A player's left ring finger, up to 18 mm thick, pushes and pulls a cornet's third slide by this hold, and now and then the whole instrument, 12 N, hangs from it. It is brazed into a foot on the slide tube: the foot's cradle has a radius of 12 mm, is 6 mm wide, and is centred 19.8 mm above the axis of the tube, with the finger passing across the tube. Sweat and rain reach it, the finish is silver plate, and the yearly need is 3,000.

A closed ring lets one finger both push and pull, and the cradle sets its outside at 24 mm. I bore it to 20.5 mm, which gives an 18 mm finger 2.5 mm of ease and leaves a wall of 1.75 mm.

It is 4 mm wide, so it sits inside the 6 mm cradle with 1 mm each side for a fillet of braze. Hung from one point, the ring bends with about 0.32 × 12 × 11.1 = 43 N·mm. Its section modulus is 2 mm³, so the stress is some 21 MPa, low even for brass softened by brazing.

It is turned from free-cutting brass tube and rounded from both sides, 0.5 mm inside and 0.7 mm outside, because the edges press on skin. Tumbling smooths it before plating.

The part in FreeCAD (millimetres):

```python
"""Finger ring. The origin is its centre, 19.8 mm above the slide tube's axis; z runs across the tube, as the finger does."""

import FreeCAD as App
import Part
from FreeCAD import Vector

RING_D = 24
RING_BORE = 20.5
RING_W = 4


def rims(shape, d):
    return [
        e for e in shape.Edges
        if isinstance(e.Curve, Part.Circle) and abs(e.Curve.Radius - d / 2) < 1e-4
    ]


base = Vector(0, 0, -RING_W / 2)
ring = Part.makeCylinder(RING_D / 2, RING_W, base).cut(
    Part.makeCylinder(RING_BORE / 2, RING_W, base)
)
ring = ring.makeFillet(0.7, rims(ring, RING_D))
result = ring.makeFillet(0.5, rims(ring, RING_BORE))

Part.show(result)
```
